The plastic nose of a spraying drone has a round opening in its right side. Sensors inside give off about 11 W, so air must pass, but straw and fingers must not.

- Opening: 80 mm across, in an ASA wall 2.5 mm thick.
- At least 1600 mm² must stay open.
- Nothing thicker than 5 mm may enter.
- Nothing may stand out behind the wall.
- It must stay put without screws, and its edge should not catch on crops or straps.
- It faces sun, spray mist and the evening hose-down.
- One for each aircraft, 1,000 a year.

With no screws, and no room behind the wall for snaps, the grille is bonded, so I mould it in ASA like the wall: the same adhesive suits both, and both stand the sun.

A ring of 79.9 mm outside fits the opening and centres the part. It is 2.5 mm deep and ends flush with the wall's inside. The face is a disc of 92 mm, which laps the wall by 6 mm all round for the adhesive. It is only 2.2 mm thick, and its edge slopes, so little can catch on it.

Eight slots, 4 mm wide with 4 mm bars between them, fill a circle of 72 mm. Together they leave about 1850 mm² open. All of them run straight through, so the mould needs no slides.

CAD program (FreeCAD, mm):

```python
"""Nose grille."""

import math

import FreeCAD as App
import Part
from FreeCAD import Vector

NOSE_WALL = 2.5


def tan(angle):
    return math.tan(math.radians(angle))


def oblong(x0, x1, y0, y1, z0, z1, r):
    """A block with its upright edges rounded."""
    block = Part.makeBox(x1 - x0, y1 - y0, z1 - z0, Vector(x0, y0, z0))
    return block.makeFillet(r, [e for e in block.Edges if e.BoundBox.ZLength > (z1 - z0) / 2])


GRILLE_D = 96

plate = Part.makeCone((GRILLE_D - 4) / 2, (GRILLE_D - 4) / 2 - 2.2 * tan(15), 2.2)
ring = Part.makeCylinder((GRILLE_D - 16.1) / 2, NOSE_WALL, Vector(0, 0, -NOSE_WALL))
ring = ring.cut(Part.makeCylinder((GRILLE_D - 20) / 2, NOSE_WALL, Vector(0, 0, -NOSE_WALL)))
part = plate.fuse(ring).removeSplitter()

slots = []
for y in range(-28, 29, 8):
    x = math.sqrt(36 ** 2 - (abs(y) + 2) ** 2)
    slots.append(oblong(-x, x, y - 2, y + 2, -1, 2.2 + 1, 1.5))

result = part.cut(Part.makeCompound(slots))
Part.show(result)
```
